This is the spine of a screw-driven slide, sold in several lengths. Datum: x from the motor housing's joint, y from the middle, z from the underside; mm.

- Machine: M4 bolts from below at x 60, 160, 260, 360, y ±16.5; 3 mm pins at x 110, 310, y 16.5.
- Rail: 24 wide, x 9 to 389, underside z 4.5, located at y −12; M4 every 40 from x 19.
- Carriage: 40 wide, underside z 8.4. Its ledge reaches y −21.4 and down to z 16.5.
- Supports: on z 4.5, x −10 to 8.5 and 399 to 420; 40.4 wide between x 0 and 420. Before x 0 the motor housing is 51 wide and reaches down to z 1.5, round a recess 40 wide and 10.5 long. A 51 wide end plate stands at x 420. M4 from below at (−4.5, ±11.5), (4.5, ±15), (403.5, ±8), (414.5, ±8); 3 mm dowels at (4.5, ±7), (403.5, 0), (414.5, 0). Only dowels locate them.
- Side covers: bear at y ±24.3 and z 21.5; M3 at x 7, 413, z 17.
- Loads: 590 N thrust, about 1 kN at the end stops, 5.5 N m roll.
- 1,500 a year.

Several lengths of one section call for an extrusion, in 6063-T6. The underside, reference edge, rail seat and end seats are milled.

The rail's shoulder is 3.4 mm high, which leaves 0.5 mm under the carriage. The opposite side has 0.5 mm of play, so the rail can only locate on the shoulder. The floor under the rail is 4.5 mm thick and threaded right through.

The machine's bolts enter under the 7.9 mm shelves. Their threads are blind and 6 mm deep, so a long bolt can't reach the carriage. The tapping holes are 7.1 mm deep and need a flat end: an ordinary drill's point is 1 mm long and would break through the shelf.

Two ribs, 3.9 mm thick, hold the side covers' threads. One is milled back above z 16 to pass the carriage's ledge with 0.5 mm to spare.

At the motor end a 35 mm wide tab runs on 10 mm under the housing and gives it a second row of screws. The full section stops 0.3 mm short at each end, so the dowels alone place the supports.

The model, in build123d:

```python
"""Base."""

import math
from build123d import *

STROKE = 300
OVERTRAVEL = 6.5  # from each end of the stroke to its bumpers
SQUEEZE = 2.5  # of the bumpers, before metal meets metal
NEAR_STOP_X = 41  # the slider on the near bumpers
FAR_STOP_X = NEAR_STOP_X + STROKE + 2 * OVERTRAVEL
TAP_DRILL = {2.5: 2.05, 3: 2.5, 4: 3.3}
CLEARANCE = {2.5: 2.9, 3: 3.4, 4: 4.5}
BASE_L, BASE_W = STROKE + 120, 51
HALF_W = BASE_W / 2
JOINT_GAP = 0.3  # base and guards end short of housing and end plate, so that the dowels alone place the two screw supports
PLINTH_Z = 8.5
SKIRT_T = 1.2
RIB_IN, RIB_OUT, RIB_Z = 20.4, HALF_W - SKIRT_T, 21.5
SHELF_Z, SEAT_Z = 7.9, 4.5
DIE_R = 0.4  # corners of the extrusions
RAIL_SIDE_GAP = 0.5  # opposite the datum shoulder
END_SEAT_GAP, END_SEAT_R = 3.5, 3  # flats under the two screw supports
TAB_L, TAB_W, TAB_R = 10, 35, 3  # the floor runs on under the housing, for a second row of screws
HOUSING_SCREWS = [(x, s * y) for x, y in ((-4.5, 11.5), (4.5, 15)) for s in (-1, 1)]
HOUSING_DOWELS = [(4.5, -7), (4.5, 7)]
TAIL_DOWELS = [(BASE_L - x, 0) for x in (16.5, 5.5)]
TAIL_SCREWS = [(x, y) for x, _ in TAIL_DOWELS for y in (-8, 8)]
SUPPORT_CBORE_D, SUPPORT_CBORE_H = 8, 2.4
DOWEL_D = 3
MOUNT_PITCH, MOUNT_ROWS, MOUNT_THREAD, MOUNT_DEPTH = 100, 33, 6, 7.1  # M4 for the machine's bolts; blind, so that none can reach the guide block
MOUNT_COUNT = BASE_L // MOUNT_PITCH
MOUNT_PIN_DEPTH = 5  # two 3 H7 holes that line the axis up on the machine
RAIL_W = 24
RAIL_L = STROKE + 80
RAIL_X = 9
RAIL_PITCH = 40
RAIL_END = 10
RAIL_XS = range(RAIL_END, RAIL_L, RAIL_PITCH)
GUARD_SCREW_X, GUARD_SCREW_Z = 7, 17
TONGUE_L = 8.5
NUT_FLANGE_T = 6.5
BUMPER_FREE = 8.5
SLIDER_L = 2 * (NEAR_STOP_X - SQUEEZE - TONGUE_L)
SLIDER_X1 = SLIDER_L / 2
FENCE_Y = 21.4
FENCE_Z0 = 16.5
FENCE_R = 6
FENCE_GAP, FENCE_WAY_X = 0.5, 9  # its way, milled along the base's near rib between the guard screws
TAIL_X = FAR_STOP_X + SLIDER_X1 + NUT_FLANGE_T + BUMPER_FREE  # inner face of the bearing block
TAIL_T = BASE_L - TAIL_X
DOWN = (Align.CENTER, Align.CENTER, Align.MAX)


def hole(d, depth):
    Cylinder(d / 2, depth, align=DOWN, mode=Mode.SUBTRACT)


def both(width):
    return -width / 2, width / 2


def mirrored(half):
    """A symmetric outline from the points of one side."""
    return half + [(-u, v) for u, v in reversed(half)]


def at_points(sketch, points):
    return [v for v in sketch.vertices() if any(math.dist((v.X, v.Y), p) < 1e-4 for p in points)]


def front(x, z=0):
    """The face at x that looks toward the far end; its coordinates are y and z."""
    return Plane((x, 0, z), x_dir=(0, 1, 0), z_dir=(1, 0, 0))


def under(z):
    return Plane((0, 0, z), x_dir=(1, 0, 0), z_dir=(0, 0, -1))


def base_section(stock=0):
    """The extrusion; stock is what the die leaves in the rail groove, on the underside and on the reference edge, which is the near plinth."""
    rib = [(RIB_OUT, PLINTH_Z), (RIB_OUT, RIB_Z), (RIB_IN, RIB_Z), (RIB_IN, SHELF_Z)]
    plinth, reference = [(HALF_W, -stock), (HALF_W, PLINTH_Z)], [(-HALF_W - stock, PLINTH_Z), (-HALF_W - stock, -stock)]
    datum, free = -RAIL_W / 2 + stock, RAIL_W / 2 + RAIL_SIDE_GAP - stock
    groove = [(free, SHELF_Z), (free, SEAT_Z + stock), (datum, SEAT_Z + stock), (datum, SHELF_Z)]
    with BuildSketch() as section:
        Polygon(*plinth, *rib, *groove, *[(-y, z) for y, z in reversed(rib)], *reference, align=None)
        fillet(at_points(section, mirrored(rib) + (plinth + reference if stock else plinth[1:])), DIE_R)
    return section.sketch


MOUNT_HOLES = [(BASE_L / 2 + (i - (MOUNT_COUNT - 1) / 2) * MOUNT_PITCH, y) for i in range(MOUNT_COUNT) for y in both(MOUNT_ROWS)]
MOUNT_PINS = [(BASE_L / 2 + way * MOUNT_PITCH, MOUNT_ROWS / 2) for way in (-1, 1)]
SUPPORT_HOLES = HOUSING_SCREWS + TAIL_SCREWS
DOWEL_HOLES = HOUSING_DOWELS + TAIL_DOWELS
GUARD_SCREW_XS = (GUARD_SCREW_X, BASE_L - GUARD_SCREW_X)
END_SEAT_LS = (TONGUE_L + END_SEAT_GAP, TAIL_T + END_SEAT_GAP)

with BuildPart() as base:
    extrude(front(JOINT_GAP) * base_section(), BASE_L - 2 * JOINT_GAP, dir=(1, 0, 0))
    with BuildSketch() as tab:
        corners = [(x, y) for x in (-TAB_L, JOINT_GAP) for y in both(TAB_W)]
        with Locations((JOINT_GAP, 0)):
            Rectangle(TAB_L + JOINT_GAP, TAB_W, align=(Align.MAX, Align.CENTER))
            Rectangle(TAB_L, 2 * RIB_OUT, align=(Align.MIN, Align.CENTER))
        fillet(at_points(tab, corners), TAB_R)
    extrude(amount=SEAT_Z)
    with BuildSketch(Plane.XY.offset(SEAT_Z)):
        for x, length in zip((0, BASE_L), END_SEAT_LS):
            with Locations((x, 0)):
                RectangleRounded(2 * length, 2 * RIB_IN, END_SEAT_R)
    extrude(amount=RIB_Z, mode=Mode.SUBTRACT)
    with BuildSketch(Plane.XY.offset(FENCE_Z0 - FENCE_GAP)):
        with Locations((BASE_L / 2, FENCE_R - FENCE_Y - FENCE_GAP)):
            SlotOverall(BASE_L - 2 * FENCE_WAY_X, 2 * FENCE_R)
    extrude(amount=RIB_Z, mode=Mode.SUBTRACT)
    with Locations(*[(RAIL_X + x, 0, SEAT_Z) for x in RAIL_XS]):
        hole(4, SEAT_Z)
    with Locations(under(0)):
        with Locations(*SUPPORT_HOLES):
            hole(CLEARANCE[4], SEAT_Z)
            hole(SUPPORT_CBORE_D, SUPPORT_CBORE_H)
        with Locations(*MOUNT_HOLES):
            hole(4, MOUNT_THREAD)
            hole(TAP_DRILL[4], MOUNT_DEPTH)
    with Locations(*[(x, y, MOUNT_PIN_DEPTH) for x, y in MOUNT_PINS]):
        hole(DOWEL_D, MOUNT_PIN_DEPTH)
    with Locations(*[(x, y, SEAT_Z) for x, y in DOWEL_HOLES]):
        hole(DOWEL_D, SEAT_Z)
    with Locations(Plane.XZ.offset(HALF_W)), Locations(*[(x, GUARD_SCREW_Z) for x in GUARD_SCREW_XS]):
        hole(3, BASE_W)

result = base.part
```
